In a leg actuator, a ball nut and its belt pulley must turn together in a housing while a 12 mm screw passes through them without turning. Measured inward from the housing's front face, two bearings of 17 × 35 × 10 mm fill the space from 3 to 23 mm, with inner rings 23 mm outside, and an M17×1 lock nut 5 mm high follows. The pulley's rear face lies 7 mm in front of the housing; the nut's 24 mm spigot stands 2.5 mm out of it, and four M3 screws on a 32 mm circle reach 6 mm beyond it. Thrust peaks at 3.77 kN either way, at 2,800 rpm. The yearly need is 160.

Thrust has to pass from the nut into the bearings in both directions, through a tube barely larger than the screw. The bore is 13 mm, 0.5 mm clear of the screw all round. Under the M17×1 thread about 1.4 mm of wall remains, roughly 63 mm², so 3,770 N makes 60 MPa. C45 has strength to spare there and holds a fine thread.

One way, the load goes through a 22 mm shoulder that stays inside the 23 mm inner ring; the other way, through the lock nut. The journal is 0.012 mm over size, for a tight fit on the rings.

A 39 mm flange, 6 mm thick, takes the M3 threads and stops 1 mm short of the housing. Its 3 mm deep recess centres the ball nut's spigot. Journal, shoulder and thread are turned in one chucking, so that the lock nut seats square.

The model, in build123d:

```python
"""Nut sleeve."""

import functools
import math
from build123d import *

BEARINGS = {6004: (20, 27, 42, 12), 6205: (25, 33.6, 52, 15), 7003: (17, 23, 35, 10), 7004: (20, 27, 42, 12)}  # bore, inner ring, outside, width
JOURNAL = 0.012
THROUGH = 300
HOUSING_FLOOR = 3
BEARING_TOP = 23
NUT_CIRCLE = 32
SLEEVE_FACE = -7
SHAFT_STEEL = "steel C45"
X, Y, Z = Vector(1, 0, 0), Vector(0, 1, 0), Vector(0, 0, 1)


def at(point, z=Z, x=None):
    """The place at a point with its z, and if it matters its x, along the given ways."""
    z = Vector(z).normalized()
    if x is None:
        x = Y if abs(z.X) > 0.9 else X
    x = Vector(x)
    return Location(Plane(Vector(point), x - z * x.dot(z), z))


def polar(radius, degrees):
    return Vector(radius, 0).rotate(Axis.Z, degrees)


def ring_of(count, diameter, start=45):
    return [polar(diameter / 2, start + k * 360 / count) for k in range(count)]


def lifted(points, z):
    return [Vector(p) + Z * z for p in points]


def rounded_path(corners, closed=True):
    """Lines and arcs through corners (x, y) or (x, y, radius)."""
    points = [Vector(c[0], c[1]) for c in corners]
    edges, ends = [], []
    for k, (corner, point) in enumerate(zip(corners, points)):
        if len(corner) < 3 or not corner[2]:
            ends.append((point, point))
            continue
        back, on = (points[k - 1] - point).normalized(), (points[(k + 1) % len(points)] - point).normalized()
        half = math.acos(back.dot(on)) / 2
        reach = corner[2] / math.tan(half)
        crown = point + (back + on).normalized() * (corner[2] / math.sin(half) - corner[2])
        ends.append((point + back * reach, point + on * reach))
        edges.append(Edge.make_three_point_arc(ends[-1][0], crown, ends[-1][1]))
    for (_, start), (end, _) in zip(ends, ends[1:] + ends[:closed]):
        if (end - start).length > 1e-6:
            edges.append(Edge.make_line(start, end))
    return Wire(edges)


def outline(*corners):
    face = Face(rounded_path(corners))
    return face if face.normal_at().Z > 0 else -face


def spin(*corners, mode=Mode.ADD):
    """Revolves a half section (radius, z) about z."""
    revolve(Plane.XZ * outline(*corners), Axis.Z, mode=mode)


def drill(diameter, points, way, depth):
    """Holes that start at the points and run along a way."""
    with Locations(*(at(p, way) for p in points)):
        Cylinder(diameter / 2, depth, align=(Align.CENTER, Align.CENTER, Align.MIN), mode=Mode.SUBTRACT)


def holes(diameter, points):
    """Through holes along z."""
    drill(diameter, lifted(points, -THROUGH), Z, 2 * THROUGH)


PIECES = {}


def listed(name, entry):
    """Enters a piece in the parts list when it is first built. Sizes passed to its function fill the braces in its name."""
    def decorate(function):
        @functools.cache
        @functools.wraps(function)
        def build(*sizes):
            shape = function(*sizes)
            shape.label = name.format(*sizes)
            PIECES[shape.label] = entry(function, sizes)
            return shape
        return build
    return decorate


def made(name, material, finish, **words):
    return listed(name, lambda function, sizes: {"folder": function.__name__.removeprefix("make_"), "material": material, "finish": finish, **words})


@made("Nut sleeve", SHAFT_STEEL, "blackened steel")
def make_nut_sleeve():
    journal = BEARINGS[7003][0] / 2
    with BuildPart() as p:
        spin((6.5, -4), (12.05, -4), (12.05, SLEEVE_FACE), (19.5, SLEEVE_FACE), (19.5, -1), (11, -1), (11, HOUSING_FLOOR), (journal + JOURNAL / 2, HOUSING_FLOOR),
             (journal + JOURNAL / 2, BEARING_TOP - 2), (journal, BEARING_TOP - 1), (journal, BEARING_TOP + 5.3), (journal - 0.7, BEARING_TOP + 6), (6.5, BEARING_TOP + 6))
        holes(3, ring_of(4, NUT_CIRCLE))
    return p.part


result = make_nut_sleeve()
```
